A toy raptor's tail is pressed down 25° at its tip to work the jaw, and this is its right half, closed at the middle plane against a left half; 200,000 are needed a year. From the tail's pivot, with x forward and z up, it encloses a lever 3 mm thick with 5 mm trunnions, which start from 6.6 mm shoulders 7.3 mm either side of the middle plane, and two openings for locating it, a 3 mm hole at (−15, 1.5) and a slot of 2.7 × 3.3 mm at (−29, 3.5), while the body's 8.6 mm bearing boss comes to 9.3 mm from the middle plane. The root turns in a round cavity of 15 mm radius and 12.8 mm half width whose rim lies 5.5 mm behind the pivot, may show no gap over 1 mm there, and must stop against ribs at 78° when up and −77° when down, under 20 N at a tip that may lie up to 135 mm back.

The half is moulded in ABS, which bonds to its partner with solvent. It is hollow, with a 1.8 mm wall, 1.6 mm round the root, to keep weight off the rear; about the last 8 mm are solid.

The root is half a ball of 14.6 mm radius and 12.4 mm half width, which leaves 0.4 mm in the cavity all through the stroke. It is open in front for the lever, and the two edges of that opening, at 78° and −102°, are the stops: after 25° the lower one stands at −77°. A 20 N press makes 2.6 N·m, or about 200 N at 12.5 mm, shared with the other half, so a rib test is due.

A 1.6 mm hub plate with a 5.1 mm hole sits on the trunnion and is recessed for the bearing boss. Two 2.5 mm pegs pass through the lever and two more stand further back; all enter the left half and line up the seam.

CAD program (build123d, mm):

```python
"""Right tail half, in the toy's axes: x forward, y to its left, z up. The tail's pivot lies at x = -20, z = 73, and the middle plane is y = 0."""

import math
from bisect import bisect
from functools import cache
from itertools import accumulate, pairwise
from build123d import *

RIGHT, LEFT = -1, 1
TAIL_PIVOT = (-20, 73)
THIN_WALL = 1.8
RIB = 1.3
DRAFT, RIB_DRAFT = 1.5, 0.7
FIT = 0.1  # on the diameter of a peg
FAR = 30  # beyond the flanks
TAIL = [  # it grows out of the ball at its root
    (-21, 84.3, -22, 65, 9.3, 2.1, 2.1, 0.5, 0),
    (-25.5, 85.8, -29.5, 63.6, 10.3, 2.1, 2, 0.48, 0),
    (-29.5, 87.3, -34.5, 62.1, 11.6, 2.1, 2, 0.46, 0.1),
    (-35, 88.2, -40, 61.7, 12.1, 2.2, 2, 0.45, 0.25),
    (-46, 88.3, -51, 63.7, 11.6, 2.1, 2, 0.45, 0.35),
    (-60, 89.7, -68, 70, 10.4, 2.1, 2, 0.45, 0.35),
    (-74, 93.7, -83, 78, 9.2, 2.1, 2, 0.45, 0.35),
    (-88, 101.2, -97, 88, 7.9, 2.1, 2, 0.45, 0.35),
    (-102, 110.2, -109, 99.5, 6.6, 2.1, 2, 0.48, 0.3),
    (-115, 117.8, -120, 109.2, 5.5, 2.2, 2.1, 0.5, 0.2),
    (-126, 122.3, -129, 115, 4.8, 2.4, 2.3, 0.5, 0),
    (-135, 124.8, -137.5, 118.4, 4.2, 2.5, 2.4, 0.5, 0),
    (-138.3, 124.6, -140.2, 120, 3, 2.3, 2.3, 0.5, 0),
    (-139.9, 123.2, -140.6, 121.6, 1, 2, 2, 0.5, 0),
]
TAIL_RIDGE = [(-30, 78, -62, 81.5, 3.5, 0.6), (-62, 81.5, -92, 94.5, 3, 0.5)]
FOLD_PITCH = 3.4
BALL_RADIUS = 14.6
BALL_Y = 12.4
BALL_WALL = 1.6
BALL_LIPS, BALL_HUB, BALL_HUB_Y = (78, -102), 12, 9  # the edges of its mouth, which meet the stop ribs; the hub round the trunnion
TAIL_ROOM_END = -133
TRUNNION = 5
LEVER_Y = 1.5
TANG_PEGS, TAIL_PEGS, PEG = [(-15, 1.5), (-29, 3.5)], [(-79, 86.2), (-108, 106.3)], 2.6


def toward(start, length, angle):
    return (start[0] + length * math.cos(math.radians(angle)), start[1] + length * math.sin(math.radians(angle)))


def shifted(start, step):
    return (start[0] + step[0], start[1] + step[1])


def between(a, b, t):
    return (a[0] + (b[0] - a[0]) * t, a[1] + (b[1] - a[1]) * t)


def xyz(place, y=0):
    return [place[0], y, place[1]]


def side_plane(place, angle=0, y=0):
    """A plane whose X and Y lie in the side view, turned by the angle; its Z points to the toy's right."""
    return Plane(xyz(place, y), x_dir=xyz(toward((0, 0), 1, angle)), z_dir=(0, -1, 0))


def smooth(knots, rows):
    """A function that runs through the rows at the knots, and never overshoots them."""
    rates = [[(v - u) / (t1 - t0) for u, v in zip(a, b)] for (a, b), (t0, t1) in zip(pairwise(rows), pairwise(knots))]
    slopes = [rates[0], *([2 * p * q / (p + q) if p * q > 0 else 0 for p, q in zip(a, b)] for a, b in pairwise(rates)), rates[-1]]

    def row_at(s):
        k = min(max(bisect(knots, s) - 1, 0), len(rows) - 2)
        h = knots[k + 1] - knots[k]
        t = min(max((s - knots[k]) / h, 0), 1)
        return [(1 + 2 * t) * (1 - t) ** 2 * a + t * (1 - t) ** 2 * h * p + t * t * (3 - 2 * t) * b + t * t * (t - 1) * h * q
                for a, b, p, q in zip(rows[k], rows[k + 1], slopes[k], slopes[k + 1])]

    return row_at


def spread(rows, step):
    """An even number of rows at equal steps through the given ones, each with its distance along the skin."""
    runs = [0, *accumulate(math.hypot((math.dist(a[:2], b[:2]) + math.dist(a[2:4], b[2:4])) / 2, a[4] - b[4]) for a, b in pairwise(rows))]
    row_at, count = smooth(runs, rows), 2 * round(runs[-1] / step / 2) + 1
    return [(runs[-1] * k / count, row_at(runs[-1] * k / count)) for k in range(count + 1)]


def inset(rows, wall, widths=1):
    """The rows of the room inside a skin; those that leave no room are dropped."""
    rows, room = [row for _, row in spread(rows, 2)], []
    for k, row in enumerate(rows):
        a, b = rows[max(k - 1, 0)], rows[min(k + 1, len(rows) - 1)]
        span = math.dist(row[:2], row[2:4])
        ux, uz = (row[2] - row[0]) / span, (row[3] - row[1]) / span
        ahead = [abs((b[i] - a[i]) * uz - (b[i + 1] - a[i + 1]) * ux) + 1e-6 for i in (0, 2)]
        first, second = (wall * min(math.dist(a[i:i + 2], b[i:i + 2]) / d, 2.5) for i, d in zip((0, 2), ahead))
        deep = [row[i] - wall * math.hypot(1, 2 * (b[i] - a[i]) / sum(ahead)) for i in range(4, 4 + widths)]
        if span - first - second > 2 and deep[0] > 1:
            room.append((row[0] + ux * first, row[1] + uz * first, row[2] - ux * second, row[3] - uz * second, *(max(d, 0.6) for d in deep), *row[4 + widths:]))
    return room


def arch(span, high, count, full=(2, 2), widest=0.5, draft=0):
    """Evenly spaced points (across, up) of a half section, from rail to rail."""
    fine = []
    for k in range(121):
        t = math.pi * k / 120
        power, reach = (full[0], widest * span) if k <= 60 else (full[1], (1 - widest) * span)
        up = high * math.sin(t) ** (2 / power) if 0 < k < 120 else 0
        fine.append((widest * span - (reach - up * math.tan(math.radians(draft))) * math.copysign(abs(math.cos(t)) ** (2 / power), math.cos(t)), up))
    runs = [0, *accumulate(math.dist(a, b) for a, b in pairwise(fine))]
    spots = [(min(bisect(runs, s := runs[-1] * k / count) - 1, 119), s) for k in range(count + 1)]
    return [between(fine[i], fine[i + 1], (s - runs[i]) / (runs[i + 1] - runs[i])) for i, s in spots]


def relief(strokes):
    """The height of these swellings and hollows at each place of the side view; they die out toward the parting."""

    def height(x, z, up):
        total = 0
        for x0, z0, x1, z1, half, high in strokes:
            if min(x0, x1) - half < x < max(x0, x1) + half:
                t = ((x - x0) * (x1 - x0) + (z - z0) * (z1 - z0)) / (math.dist((x0, z0), (x1, z1)) ** 2 + 1e-9)
                total += high * max(1 - (math.dist((x, z), between((x0, z0), (x1, z1), min(max(t, 0), 1))) / half) ** 2, 0) ** 2
        return total * min(up / 4, 1)

    return height


def fold(run, girth):
    """Wrinkles across a limb, 0 to 1: they wander, fork and fade round its girth."""
    wander = 0.3 * math.sin(girth / 2.9 + run / 7) + 0.22 * math.sin(girth / 1.7 - run / 3.1) + 0.3 * math.sin(run / 4.3)
    return math.sin(math.pi * (run / FOLD_PITCH + wander)) ** 2 * (0.75 + 0.25 * math.sin(girth / 2.3 + run / 2.1))


def sections(rows, step):
    """Each section's run and row, and how much room its two rails leave for folds, which die out inside a bend."""
    rows = spread(rows, step)
    for (run, row), (_, other) in zip(rows, [*rows[1:], rows[-2]]):
        yield run, row, [min(math.dist(row[k:k + 2], other[k:k + 2]) / step, 1.3) for k in (0, 2)]


def carve(row, points, run, folds, stretch, raised, draft):
    """A half section's points as (x, up, z), lifted by folds and relief, with no overhang toward either rail."""
    span, last, pitch = math.dist(row[:2], row[2:4]), len(points) - 1, math.dist(*points[:2])
    lifted = []
    for k, (across, up) in enumerate(points):
        a, b = points[max(k - 1, 0)], points[min(k + 1, last)]
        way = math.atan2(b[1] - a[1], b[0] - a[0])
        rise = folds * fold(run, (k - last / 2) * pitch) * min(stretch[0] + (stretch[1] - stretch[0]) * across / span, 1) ** 2
        if raised:
            rise += raised(*between(row[:2], row[2:4], across / span), up)
        lifted.append([across - rise * math.sin(way), up + rise * math.cos(way) if 0 < k < last else 0])
    for k in range(1, last // 2):
        for here, before, inward in ((lifted[k], lifted[k - 1], 1), (lifted[last - k], lifted[last - k + 1], -1)):
            here[0] = inward * max(inward * here[0], inward * before[0] + abs(here[1] - before[1]) * math.tan(math.radians(draft)))
    return [xyz(between(row[:2], row[2:4], across / span), up) for across, up in lifted]


def spline(points, tangents=None):
    return Edge.make_spline(points, tangents, parameters=list(range(len(points))), scale=False)


def half_skin(rows, step, count, raised=None, room=False):
    """The half of a body that lies toward +y. A room has no folds, and reaches past the middle plane."""
    wires = []
    for run, row, stretch in sections(rows, step):
        outline = arch(math.dist(row[:2], row[2:4]), row[4], count, row[5:7], row[7], DRAFT)
        points = [Vector(p) for p in carve(row, outline, run, 0 if room else row[8], stretch, raised, DRAFT)]
        if room:
            points = [points[0] - Vector(0, points[1].Y, 0), *points, points[-1] - Vector(0, points[-2].Y, 0)]
        wires.append(Wire([spline(points), Edge.make_line(points[-1], points[0])]))
    return Solid.make_loft(wires)


def post(place, d, tip, root, draft=RIB_DRAFT):
    """A round post or hole, d across at its tip, which widens toward its root."""
    wide = d + 2 * abs(root - tip) * math.tan(math.radians(draft))
    plane = Plane(xyz(place, tip), x_dir=(0.6, 0, 0.8), z_dir=(0, root - tip, 0))
    return Solid.make_cone(d / 2, wide / 2, abs(root - tip), plane) if draft else Solid.make_cylinder(d / 2, abs(root - tip), plane)


def slab(sketch, tip, root, draft=RIB_DRAFT):
    """An outline in the side view, true at y = tip, which widens toward y = root."""
    if root < tip:
        return slab(sketch, -tip, -root, draft).mirror(Plane.XZ)
    face = sketch.face()
    if not draft:
        return side_plane((0, 0), y=root) * Solid.extrude(face, Vector(0, 0, root - tip))
    grown = Face(face.outer_wire().offset_2d((root - tip) * math.tan(math.radians(draft)), Kind.INTERSECTION))
    return side_plane((0, 0), y=root) * Solid.extrude_taper(grown if grown.normal_at().Z > 0 else -grown, Vector(0, 0, root - tip), draft)


def polygon(points, place=(0, 0), angle=0):
    with BuildSketch() as outline:
        with Locations(Location((*place, 0), angle)):
            Polygon(*points, align=None)
    return outline.sketch


def oblong(x0, x1, z0, z1, place=(0, 0), angle=0):
    return polygon([(x0, z0), (x1, z0), (x1, z1), (x0, z1)], place, angle)


def tail_ball(grow=0, whole=True):
    """The ball at the tail's root, or its half toward +y."""
    with BuildPart() as ball:
        with BuildSketch(Plane(xyz(TAIL_PIVOT), x_dir=(1, 0, 0), z_dir=(0, 0, 1))):
            Ellipse(BALL_RADIUS + grow, BALL_Y + grow)
            Rectangle(FAR, 2 * FAR if whole else FAR, align=(Align.MIN, Align.CENTER if whole else Align.MIN), mode=Mode.INTERSECT)
        revolve(axis=Axis(xyz(TAIL_PIVOT), (0, 1, 0)))
    return ball.part


def sided(part, side):
    """Ends a piece: one that was built on the left is mirrored for the right."""
    with BuildPart() as piece:
        add(part)
        if side == RIGHT:
            mirror(about=Plane.XZ, mode=Mode.REPLACE)
    return piece.part


def ball_mouth():
    """Where the ball is open for the lever: the sector between its lips, outside the hub."""
    upper, lower = BALL_LIPS
    with BuildSketch() as mouth:
        with Locations(TAIL_PIVOT):
            with Locations(Rotation(0, 0, (upper + lower) / 2)):
                Rectangle(FAR, 2 * FAR, align=(Align.MIN, Align.CENTER))
            Circle(BALL_HUB / 2, mode=Mode.SUBTRACT)
    return mouth.sketch


@cache
def tail_hull():
    with BuildPart() as room:
        add([half_skin(inset(TAIL, THIN_WALL), 3, 12, room=True), tail_ball(-BALL_WALL)])
        add([post(TAIL_PIVOT, BALL_HUB + 0.6, BALL_HUB_Y - BALL_WALL, FAR), slab(oblong(-150, TAIL_ROOM_END, 100, 130), -5, FAR, DRAFT)], mode=Mode.SUBTRACT)
    with BuildPart() as skin:
        add([half_skin(TAIL, 0.85, 22, relief(TAIL_RIDGE)), tail_ball(whole=False)])
        add([slab(ball_mouth(), -0.1, BALL_Y + 1), post(TAIL_PIVOT, TRUNNION + 2 * THIN_WALL + 0.9, BALL_HUB_Y, FAR), post(TAIL_PIVOT, TRUNNION + FIT, 5, FAR, 0)], mode=Mode.SUBTRACT)
    return skin.part, room.part


side = RIGHT

skin, room = tail_hull()
pegs = [*((shifted(TAIL_PIVOT, spot), LEVER_Y + 0.05) for spot in TANG_PEGS), *((place, 0) for place in TAIL_PEGS)]
with BuildPart() as posts:
    add([post(place, PEG + 2 * (RIB if side == LEFT else 0.7), tip, FAR) for place, tip in pegs])
    if side == LEFT:
        add([post(place, PEG - 0.1, tip + 9, tip - 1) for place, tip in pegs], mode=Mode.SUBTRACT)
with BuildPart() as part:
    add(skin)
    add(room - posts.part, mode=Mode.SUBTRACT)
    if side == RIGHT:
        add([post(place, PEG - 0.1, -tip - 2.6, tip + 0.5) for place, tip in pegs])

result = sided(part.part, side)
```
